- Half of a carrying grip on a folding seat that weighs about 4 kg. Two identical halves face each other across a steel bar.
- The bar is 22 mm high and 8 mm thick, painted, and straight for 150 mm. It has two 5.5 mm holes, 62 mm apart and centred on the straight.
- Both halves must seat firmly on the bar's faces and cover its edges for the hand.
- Load: 200 N from a hard pull against the bar's face.
- Used outdoors in sun and rain, often with cold hands.
- Quantity: 120,000 halves a year. Moulds are two-part, without sliding cores.

Polypropylene is warm to the touch, takes up almost no water and moulds easily. Plain grades turn brittle and crack in the sun, so it must be a UV-stabilised grade, coloured with carbon black. Each half is a shallow channel, so it leaves a two-part mould in a straight pull.

It is 96 mm long, enough for a palm, and 26 mm high. A 3 mm wall lies on the bar's face, so the closed grip is 14 mm thick. Lips about 1.4 mm thick cover the bar's edges with 0.5 mm of play a side for paint. They reach 3.7 mm down, 0.3 mm short of the bar's mid-plane, so the two halves never touch each other and both seat on the steel.

The lips have 3 degrees of draft inside and the outside has 1. Outer edges are rounded by 0.8 mm. Two 5.5 mm holes match the bar's, for rivets through both halves.

The bar carries the load: 200 N over 96 x 22 mm is only 0.1 MPa on the plastic.

The model, in FreeCAD:

```python
"""Grip. One half: it lies on the bar's face, and its lips cover the bar's edges."""

from math import radians, tan
import FreeCAD as App
import Part
from FreeCAD import Vector

HANDLE_H = 22
HANDLE_T = 8
GRIP_L, GRIP_WALL, GRIP_LIP, RIVET_PITCH, RIVET_D = 96, 3, 1.5, 62, 5
RIVET_HOLE = RIVET_D + 0.5
GRIP_H, GRIP_RIM = HANDLE_H + 1 + 2 * GRIP_LIP, 0.3 - HANDLE_T / 2  # the halves' lips stay apart, so that both seat on the bar
LIP_DRAFT = 3  # inside the lips


def grip_channel():
    """The room for the bar, between a grip half's lips."""
    top = GRIP_H / 2 - GRIP_LIP
    bottom = top + HANDLE_T * tan(radians(LIP_DRAFT))
    x = -GRIP_L
    section = Part.makePolygon([
        Vector(x, -bottom, -HANDLE_T),
        Vector(x, bottom, -HANDLE_T),
        Vector(x, top, 0),
        Vector(x, -top, 0),
        Vector(x, -bottom, -HANDLE_T),
    ])
    room = Part.Face(section).extrude(Vector(2 * GRIP_L, 0, 0))
    corners = [e for e in room.Edges if e.BoundBox.XLength > GRIP_L and e.BoundBox.ZMin > -0.01]
    return room.makeFillet(0.5, corners)


def outline(inset, z):
    """The grip's outline with rounded corners, moved inwards by inset, at height z."""
    radius = 1 - inset
    x, y = GRIP_L / 2 - 1, GRIP_H / 2 - 1
    arcs = [
        Part.makeCircle(radius, Vector(cx, cy, z), Vector(0, 0, 1), start, start + 90)
        for cx, cy, start in ((x, y, 0), (-x, y, 90), (-x, -y, 180), (x, -y, 270))
    ]
    edges = []
    for arc, following in zip(arcs, arcs[1:] + arcs[:1]):
        side = Part.makeLine(arc.valueAt(arc.LastParameter), following.valueAt(following.FirstParameter))
        edges += [arc, side]
    return Part.Wire(edges)


channel = grip_channel()

taper = (GRIP_WALL - GRIP_RIM) * tan(radians(1))
grip = Part.makeLoft([outline(0, GRIP_RIM), outline(taper, GRIP_WALL)], True, True)
top_edges = [e for e in grip.Edges if e.BoundBox.ZMin > GRIP_WALL - 0.01]
grip = grip.makeFillet(0.8, top_edges)
grip = grip.cut(channel)
for x in (-RIVET_PITCH / 2, RIVET_PITCH / 2):
    grip = grip.cut(Part.makeCylinder(RIVET_HOLE / 2, 2 * GRIP_WALL, Vector(x, 0, -GRIP_WALL / 2)))

result = grip
Part.show(result)
```
